- Function: the removable end wall of a brush chamber in a floor cleaning robot. It carries the left ends of two rollers; cleaners take it off by hand to pull the rollers out.
- Datum: the front roller's axis on the chamber's end plane; y rear, z up.
- Roller stubs: at (0, 0) and (76, 0), each with an M5 thread in its end.
- Chamber: an upright flange from y 0 to 138, up to z 68, with M5 threads at (28, 59) and (98, 59) for thumb screws.
- A rubber skirt and its clamp strip lie on the outer face, with M3 screws at (−24, −15), (38, −15) and (100, −15).
- A litter box starts at y 115 and must slide out while this plate stays on.
- The floor is 36 mm below the axes in work.
- Load: under 60 N from each roller.
- Dirty water and detergent. 3,000 a year.

Every interface lies in one plane and the loads are small, so a flat plate will do. I laser-cut it from 3 mm stainless 304, which needs no coating in dirty water.

Both stubs are screwed to the plate through 5.5 mm holes and come away with it, so a cleaner undoes only the two thumb screws. The M3 threads for the skirt are tapped straight into the sheet; 3 mm gives six turns.

The rear edge stops at y 113, 2 mm short of the litter box's room, so the box can be emptied with the rollers in place. The lower edge is at z −22, about 14 mm above the floor in work. The rubber skirt closes that gap and can bend over what the steel would hit. The upper edge follows the flange to z 68, and corners are rounded for the hand. That alone isn't enough: laser-cut edges left sharp can cut a wet hand that pulls the plate off, so the whole outline has a 0.25 mm edge break on both faces.

The part in FreeCAD (millimetres):

```python
"""Latch plate, in the robot's coordinates: x left, y rear, z up. The brief's datum lies at x 202, y -228, z 51."""

import FreeCAD as App
import Part
from FreeCAD import Vector

LEFT, RIGHT = Vector(1, 0, 0), Vector(-1, 0, 0)
SHEET = 3  # frame sheet
EDGE_BREAK = 0.25  # on the cut edges of sheet that a hand meets
LIFT = 15
ROLLER_D = 75
ROLLER_Y = (-228, -152)
HOOD_X = 202
BRISTLE_BEND = 1.5
ROLLER_Z = LIFT + ROLLER_D / 2 - BRISTLE_BEND
LATCH_TOP = 119
LATCH_REAR = -115
LATCH_SCREWS = [Vector(HOOD_X + SHEET, y, LATCH_TOP - 9) for y in (-200, -130)]

FIXINGS = {
    "stubs": [Vector(HOOD_X + SHEET, y, ROLLER_Z) for y in ROLLER_Y],
    "skirt": [Vector(HOOD_X + SHEET, y, 36) for y in (-252, -190, -128)],
}
CLEARANCE = {5: 5.5}


def holes(points, d):
    """Holes through the sheet, from points on its outer face."""
    return [Part.makeCylinder(d / 2, SHEET + 2, p + LEFT, RIGHT) for p in points]


# corners (y, z, radius)
corners = [(-282, 29, 4), (LATCH_REAR, 29, 4), (LATCH_REAR, LATCH_TOP, 8), (-214, LATCH_TOP, 8), (-230, 98, 0), (-282, 62, 10)]
points = [Vector(HOOD_X, y, z) for y, z, r in corners]
plate = Part.Face(Part.makePolygon(points + points[:1])).extrude(LEFT * SHEET)

middle = HOOD_X + SHEET / 2
for y, z, r in corners:
    if r:
        corner = Vector(middle, y, z)
        plate = plate.makeFillet(r, [e for e in plate.Edges if e.CenterOfMass.distanceToPoint(corner) < 0.01])

# the whole outline, on both faces
plate = plate.makeChamfer(EDGE_BREAK, [e for e in plate.Edges if abs(e.CenterOfMass.x - middle) > 1])

plate = plate.cut(
    holes(LATCH_SCREWS, CLEARANCE[5])
    + holes(FIXINGS["stubs"], CLEARANCE[5])
    + holes(FIXINGS["skirt"], 3)  # M3 threads
)

result = plate
Part.show(result)
```
